A lift in a pool lands on this part when it should wait above its lowest position. The user slides it up or down and clamps it.

Heights are above the pool floor, all on one vertical axis:
- A clamp with a 6 H7 bore grips from 101 to 115. Its grip counts only over the full height.
- The lift's landing plate has its underside at 218.5 when fully down, and rises 100 mm.
- The base's upper face is at 6. The base is stainless, and insulated from the aluminium clamp and the column that carries it, which would otherwise corrode under water. This part touches the clamp, so it must not be left standing on the base.
- The plate must be able to rest anywhere from 0 to 65 mm above its lowest position, and also reach that position without touching this part.
- Landing load 18 N, or 150 N if someone leans on the lift.
- Pigmented tap water. Sixty a year.

Length is the one real decision. To stop the plate 65 mm up, the tip must reach 283.5 with the foot no higher than 101, so at least 182.5 mm is needed. To get out of the way, the rod must fit between base and lowered plate, which allows 212.5 mm, less a gap at each end. At 195 mm it does both: the highest stop is 77.5 mm up, and clamped with its foot 9 mm above the base it clears the lowered plate by 8.5 mm. Left standing on the base, it would join the stainless base to the aluminium clamp and column, and these would corrode; the user's instructions must say so.

It is 316 bar, faced and ground to 5.96 mm, which slides in the 6 mm bore with little play for the clamp to take up. Its own steel touches the clamp's aluminium too. It has far less surface than the base, so in tap water the attack is slow, but the bore can still corrode: whenever the lift leaves the water, the rod should be taken out and both dried. At the highest setting 181 mm stands free above the clamp. As a column with a free tip it would buckle at about 900 N, six times the load.

Both ends are alike, with 0.3 mm chamfers, so it can go in either way up.

The model, in build123d:

```python
"""Stop rod, drawn upright with its foot at z = 0, not at its height above the pool floor. The lift's landing plate lands on its tip, which sets the height at which the lift waits."""

from build123d import *

FIT = 0.04  # play in the clamp's bore; it comes off the rod
BREAK = 0.3
SIDE_D = 6
SIDE_L = 195
UP = (Align.CENTER, Align.CENTER, Align.MIN)


def round_bar(d, z0, z1, mode=Mode.ADD):
    """A cylinder on the z axis of the current locations, from z0 to z1."""
    with Locations((0, 0, z0)):
        Cylinder(d / 2, z1 - z0, align=UP, mode=mode)


with BuildPart() as rod:
    round_bar(SIDE_D - FIT, 0, SIDE_L)
    chamfer(rod.edges().filter_by(GeomType.CIRCLE), BREAK)

result = rod.part
```
